Design the low front top of a hydraulic cart's cabinet, 60 a year. From the centre line and front face: the front panel meets it at y 0 along the full 1,480 mm, and a console rises at y 352. Rails support it 2 mm below its top at x 696 to 736 on both sides, and a cross rail takes M6 screws at x ±279, y 341. Side panels, outer faces at x ±738, must be covered at their top edges and share an M6 screw at y 324, 22 mm down. Handles pulled forwards with 500 N each bolt through at x ±716, y 92 and 252 (M8). Two doors lie on top: 348 × 228 mm, hinged at x -24 and reaching left, centred at y 208; and 144 × 145 mm, hinged at x 530 and reaching right, centred at y 222. Their weld-on hinges have 6 mm knuckles, which dip into the sheet. Latch bolts, 24 mm wide, hook in 24.5 mm from each free edge. Our brake folds 1,250 mm.

The handles clamp through the sheet onto the rails, so the deck itself carries little and 2 mm S235 is enough. Each side folds down 36 mm outside the side panel, which sheds water and takes the shared screw. The front corner is longer than the brake, so I leave that edge flat and weld it to the front panel. The lips are cut at 45 degrees at the front, to meet lips on that panel.

Each door opening is 10 mm smaller than its door on the three free sides, which gives the door a seat. A tongue 40 mm wide runs 20 mm further into the opening, so that the latch bolt hooks 5.5 mm under it.

M6 holes are 7.5 mm and M8 holes 10 mm, because the welded frame below won't be exact. The blank is laser cut, folded, welded and powder coated.

CAD program (FreeCAD, mm):

```python
"""Deck."""

import FreeCAD as App
import Part
from FreeCAD import Vector

CLEAR = {5: 5.8, 6: 7.5, 8: 10, 12: 13.5, 16: 17.5}  # the small sizes leave room for a welded frame and its coat
T = 2
HALF = 740
DECK = 1092
SLOPE_FOOT = 352
LIP = 36
RELIEF = 5.5
HANDLE_Y = 172
HANDLE_PITCH = 160
SIDE = HALF - 2 * T
BAR_X = SIDE - 20
DECK_Y = 341
DECK_Z = DECK - T - 20
FRONT_SCREWS = (-279, 279)
LIP_SCREW = 324
Z = Vector(0, 0, 1)
# at, width, length
DOORS = {"Pump": (App.Placement(Vector(-24, 208, 0), App.Rotation(Z, 0)), 348, 228),
         "Filler": (App.Placement(Vector(530, 222, 0), App.Rotation(Z, 180)), 144, 145)}
LAP = 10
KNUCKLE = 6
LATCH_IN = 55


def door_opening(name):
    """The opening leaves a lap for the door and a tongue for the latch's bolt."""
    at, width, length = DOORS[name]
    x, y, tongue, hinge = LAP - width, length / 2 - LAP, LATCH_IN - 25 - width, KNUCKLE / 2 + 0.5
    points = [(hinge, -y), (hinge, y), (x, y), (x, 20), (tongue, 20), (tongue, -20), (x, -20), (x, -y)]
    outline = Part.makePolygon([Vector(px, py, -T) for px, py in points + points[:1]])
    opening = Part.Face(outline).extrude(Vector(0, 0, T))
    upright = [e for e in opening.Edges if e.BoundBox.ZLength > T / 2]
    opening = opening.makeFillet(2, upright)
    opening.Placement = at
    return opening


end = SLOPE_FOOT - 0.5


def rounded_block(width, height, radius):
    """A block standing on the flanges' lower edge, its two long top edges rounded."""
    block = Part.makeBox(width, end - RELIEF, height, Vector(-width / 2, RELIEF, -LIP))
    top = [e for e in block.Edges if e.BoundBox.YLength > 1 and e.BoundBox.ZMin > -LIP + 1]
    return block.makeFillet(radius, top)


# The sheet with its two side flanges, bent with inner radius T
inside = rounded_block(2 * (HALF - T), LIP - T, T)
deck = rounded_block(2 * HALF, LIP, 2 * T).cut(inside)

# The front edge, set in by the reliefs at the ends of the flanges
front = Part.makeBox(2 * (HALF - RELIEF), RELIEF, T, Vector(-(HALF - RELIEF), 0, -T))
deck = deck.fuse(front).removeSplitter()

# Sloping front ends of the flanges
slope = Part.Face(Part.makePolygon([
    Vector(-HALF, y, z) for y, z in [(4.8, -4.5), (45.3, -45), (0, -45), (4.8, -4.5)]
])).extrude(Vector(2 * HALF, 0, 0))
deck = deck.cut(slope)

# Screw holes
front_holes = [Part.makeCylinder(CLEAR[6] / 2, T, Vector(x, DECK_Y, -T)) for x in FRONT_SCREWS]
lip_holes = Part.makeCylinder(
    CLEAR[6] / 2, 2 * HALF, Vector(-HALF, LIP_SCREW, DECK_Z - DECK), Vector(1, 0, 0)
)
handle_holes = [
    Part.makeCylinder(CLEAR[8] / 2, T, Vector(x, y, -T))
    for x in (-BAR_X, BAR_X)
    for y in (HANDLE_Y - HANDLE_PITCH / 2, HANDLE_Y + HANDLE_PITCH / 2)
]
for hole in front_holes + [lip_holes] + handle_holes:
    deck = deck.cut(hole)

for name in ("Pump", "Filler"):
    deck = deck.cut(door_opening(name))

result = deck
Part.show(result)
```
